In a three-jaw gripper one pinion (module 0.8, 24 teeth, 20 degrees) drives three of these at 120 degrees, all on one level, each through 20.1 mm parallel to its jaw's radius; 1,800 are needed a year, for a wet room with chips. From the pinion's axis and 0.1 mm above the pinion's underside, with the jaw open: the pinion's top is 7.1 mm up, a floor lies 0.5 mm below and a roof 11.9 mm above, and the slider to be driven sits centred on the radius with a pocket 5.62 mm wide, its ends 10.6 mm between centres, at 36.5 mm out and 15.5 mm up, reached through a 6 mm groove and taking two M3 screws and a 3 mm dowel. A 14.8 mm hub on the axis, from 8.1 mm up, and a wall 46.5 mm out serve as end stops, and another wall stands 17.1 mm to the side. Under the hub a bush's flange, 20.6 mm across, reaches down to 7.3 mm, and from 45.2 mm out the slider's keel reaches down to 11.7 mm. The pull is 375 N or 1,125 N if the other jaws are free; as the jaws land, the pinion's torque briefly reaches up to 16.3 Nm, which is 1,700 N if one rack takes it all. The rack is lowered onto the pinion from above.

The teeth must pass beside the pinion while the slider sits on the radius. The rack is therefore a toothed bar on one side, a bridge over the neighbouring racks, and a tongue up into the slider. It is one piece of 420 stainless, milled, hardened and ground, since one jaw may take all 1,125 N, and up to 1,700 N as it lands.

The bar is 7 mm high and has 10 teeth, so the mesh is covered at both ends of the travel. Its back stands 0.1 mm from the side wall, which takes the gear's thrust. The head is cut to a 30 degree wedge that the next rack's tail just clears.

The bridge is 3.2 mm thick and passes 1.4 mm above the bars. Its hollow inner edge meets the hub when closed and its outer end the wall when open.

The tongue is 5.6 mm wide, with 0.02 mm of play between ground flanks. The teeth's lower ends are pointed, to find the pinion's gaps.

CAD program (CadQuery, mm):

```python
"""Rack. The origin is on the pinion's axis with the jaw open, level with the rack's underside."""

from math import asin, cos, degrees, pi, radians, sin, tan
import cadquery as cq

TRAVEL = 20
OVERTRAVEL = 0.1  # the smallest marked size is gripped before the stop
STROKE = TRAVEL + OVERTRAVEL
HEAD_D = 100
EDGE = 0.3
PIN_SLIP = 0.03  # dowel hole over size
HUB_R = 7.4  # holds the bush, and stops the closing racks
MODULE = 0.8
TEETH = 24
PRESSURE_ANGLE = 20
BACKLASH = 0.06  # on each of rack and pinion
PITCH = pi * MODULE
PITCH_R = MODULE * TEETH / 2
RACK_Z = 85.5
RACK_W = 7
RACK_GAPS = 11
RACK_BACK = 17
RACK_HEAD = (29.5, 38)  # a wedge, which the next rack's tail just clears
RACK_HEAD_SLOPE = 30
BRIDGE_Z = (93.9, 97.1)
BRIDGE_START = 20
BRIDGE_THROAT = 25
BRIDGE_END = (46.5, 7)  # the open stop: place, and how far it reaches toward the teeth
BRIDGE_R = 4
BRIDGE_ROOT_R = 1
TONGUE_X = 36.5  # a ground tongue in a pocket of the slider sets the rack's angle, and a dowel its place
TONGUE_Z = 101
TONGUE_W = 5.6
TONGUE_ROOT_R = 0.5
RACK_SCREW_PITCH = 10.6
RACK_SCREW_X = (TONGUE_X - RACK_SCREW_PITCH / 2, TONGUE_X + RACK_SCREW_PITCH / 2)
RACK_PIN_D = 3  # ISO 2338
RACK_PIN_L = 6
RACK_PIN_HOLE = (RACK_PIN_D + PIN_SLIP, RACK_PIN_L / 2 + 0.2)  # ground after hardening in rack and slider, which shut the dowel in
POINT_DEPTH = {"pinion": 1.05, "rack": 1.15}  # the tooth ends that slide into mesh are pointed at 90 degrees
POINT_LIFT = 0.2  # from the root to the cutter's tip
THREADS = {2: (0.4, 2.2), 2.5: (0.45, 2.7), 3: (0.5, 3.4), 4: (0.7, 4.5), 5: (0.8, 5.5), 6: (1, 6.6)}
COUNTERSINK = 2.24  # ISO 10642 head, in diameters


def polar(r, angle):
    return r * cos(radians(angle)), r * sin(radians(angle))


def level(z):
    return cq.Workplane("XY", origin=(0, 0, z))


def turned(points):
    """A solid of revolution about Z from (radius, z) corners."""
    return cq.Workplane("XZ").polyline(points).close().revolve(360, (0, 0, 0), (0, 1, 0))


def drill_point(d):
    return d / 2 * tan(radians(20))


def reamed(d, depth):
    """A blind dowel hole below z = 0, with a lead-in and the drill's hole beyond the reamer's."""
    core, end = d - 0.2, depth + 0.6
    return turned([(0, 0), (d / 2 + EDGE, 0), (d / 2, -EDGE), (d / 2, -depth), (core / 2, -depth), (core / 2, -end), (0, -end - drill_point(core))])


RACK_TIP, RACK_ROOT = PITCH_R - MODULE, PITCH_R + 1.25 * MODULE
RACK_TAIL, RACK_RUNOUT = -PITCH, (RACK_GAPS - 2) * PITCH


def bridge_plan():
    """Its hollow inner edge meets the housing's hub when the jaw is closed, and its outer end the chamber's wall when it is open."""
    end, reach = BRIDGE_END
    x, y = polar(HUB_R, degrees(asin(BRIDGE_R / HUB_R)))
    return (
        cq.Workplane("XY")
        .polyline([(STROKE + x, -y), (end, -y), (end, reach), (RACK_HEAD[1] + 1, RACK_BACK), (BRIDGE_START, RACK_BACK),
                   (BRIDGE_START, RACK_ROOT), (BRIDGE_THROAT, RACK_ROOT), (STROKE + x, y)])
        .threePointArc((STROKE + HUB_R, 0), (STROKE + x, -y))
        .close()
    )


def bar_plan():
    first, last = RACK_HEAD
    return [(RACK_TAIL, RACK_BACK), (RACK_TAIL, RACK_TIP), (RACK_RUNOUT, RACK_TIP), (RACK_RUNOUT, RACK_ROOT),
            (first, RACK_ROOT), (last, RACK_ROOT + (last - first) * tan(radians(RACK_HEAD_SLOPE))), (last, RACK_BACK)]


def tooth_lead_in(depth):
    """The vee at the end of one tooth gap: from the origin out along -Y, above z = 0."""
    return (
        cq.Workplane("XZ")
        .polyline([(0, depth), (depth, 0), (0, 0)])
        .close()
        .revolve(180, (0, 0, 0), (0, 1, 0))
        .polyline([(0, depth), (depth, 0), (-depth, 0)])
        .close()
        .extrude(3 * MODULE)
    )


def rack_gaps():
    return [RACK_TAIL + k * PITCH for k in range(RACK_GAPS)]


under, over, seat = BRIDGE_Z[0] - RACK_Z, BRIDGE_Z[1] - RACK_Z, TONGUE_Z - RACK_Z
half_gap = lambda y: (PITCH / 2 + BACKLASH) / 2 - (y - PITCH_R) * tan(radians(PRESSURE_ANGLE))

bridge = (
    level(under)
    .circle(HEAD_D)
    .extrude(over - under)
    .polyline([(0, RACK_ROOT), *bar_plan()[4:6], (RACK_HEAD[1], 2 * RACK_BACK), (0, 2 * RACK_BACK)])
    .close()
    .extrude(-2 * BRIDGE_ROOT_R)
    .edges("%LINE and #Z")
    .edges(">Z")
    .fillet(BRIDGE_ROOT_R)
    .intersect(bridge_plan().extrude(seat).edges("|Z").edges(">X").fillet(BRIDGE_R))
)

rack = cq.Workplane("XY").polyline(bar_plan()).close().extrude(RACK_W)
gap = (
    cq.Workplane("XY")
    .polyline([(-half_gap(RACK_TIP), RACK_TIP), (half_gap(RACK_TIP), RACK_TIP), (half_gap(RACK_ROOT), RACK_ROOT), (-half_gap(RACK_ROOT), RACK_ROOT)])
    .close()
    .extrude(RACK_W)
)
lead_in = tooth_lead_in(POINT_DEPTH["rack"])
for x in rack_gaps():
    rack = rack.cut(gap.translate((x, 0, 0))).cut(lead_in.translate((x, RACK_ROOT - POINT_LIFT, 0)))

riser = (
    level(RACK_W)
    .polyline([(BRIDGE_START, RACK_ROOT), *bar_plan()[4:], (BRIDGE_START, RACK_BACK)])
    .close()
    .extrude(under - RACK_W)
)
tongue = level(over).center(TONGUE_X, 0).slot2D(RACK_SCREW_PITCH + TONGUE_W, TONGUE_W).extrude(seat - over)
tongue_root = cq.selectors.BoxSelector(
    (RACK_SCREW_X[0] - TONGUE_W / 2, -TONGUE_W / 2 - 0.1, over - 0.1),
    (RACK_SCREW_X[1] + TONGUE_W / 2, TONGUE_W / 2 + 0.1, over + 0.1),
)
rack = rack.union(riser).union(bridge).union(tongue).edges(tongue_root).fillet(TONGUE_ROOT_R)

rack = (
    rack.copyWorkplane(cq.Workplane(cq.Plane((0, 0, under), (1, 0, 0), (0, 0, -1))))
    .pushPoints([(x, 0) for x in RACK_SCREW_X])
    .cskHole(THREADS[3][1], 3 * COUNTERSINK, 90)
    .cut(reamed(*RACK_PIN_HOLE).translate((TONGUE_X, 0, seat)))
)

result = rack
```
